A solenoid valve's stainless stem, 5.92 mm in diameter, slides 6 mm at about 100 mm/s and needs a guide in the stainless bonnet, where no grease is allowed. The bonnet has an 8 mm through hole 9 mm long; taking its lower end as datum, the poppet's sealing face hangs 32 mm below and may sway 1.5 mm before the poppet touches its chamber, while the solenoid's plunger comes down to 10 mm above. One guide goes into each of 400 valves a year.

Stainless steel sliding dry on stainless steel tends to gall, so the stem runs in phosphor bronze. The bush is turned, drilled, reamed and parted off in one set-up, which keeps bore and outside concentric.

The outside is 8.03 mm, a 0.03 mm press fit that needs no other fixing, and a 0.3 mm chamfer leads it in. The bore is 6 mm and gives the stem 0.08 mm of play. Pressing may close the bore by as much as the 0.03 mm interference, and 0.05 mm would still be left.

The bush fills the hole's full 9 mm. Over that length the play lets the sealing face sway by 0.04 + 32 × 0.08 / 9 = 0.32 mm, well within 1.5 mm. Both ends are flush, so the plunger keeps its 1 mm of clearance above.

The model, in build123d:

```python
"""Stem bush, upright; z = 0 lies 18 mm below its lower end."""

from build123d import *

VALVE_BELLOWS_Z = (-8, 18)
COIL_Z = (27, 85)
CUT = Mode.SUBTRACT
MIDDLE = [(0, 0)]


def rod(d, z0, z1, spots=MIDDLE, on=Plane.XY, mode=Mode.ADD):
    with BuildSketch(on.offset(z0)) as circles:
        with Locations(*spots):
            Circle(d / 2)
    extrude(circles.sketch, z1 - z0, dir=on.z_dir, mode=mode)


def bore(d, z0, z1, spots=MIDDLE, on=Plane.XY):
    rod(d, z0, z1, spots, on, CUT)


STEM_D, STEM_BUSH_D, STEM_BUSH_TIGHT = 6, 8, 0.03

with BuildPart() as bush:
    rod(STEM_BUSH_D + STEM_BUSH_TIGHT, VALVE_BELLOWS_Z[1], COIL_Z[0])
    chamfer(bush.edges().sort_by(Axis.Z)[-1], 0.3)  # lead-in
    bore(STEM_D, VALVE_BELLOWS_Z[1], COIL_Z[0])

result = bush.part
```
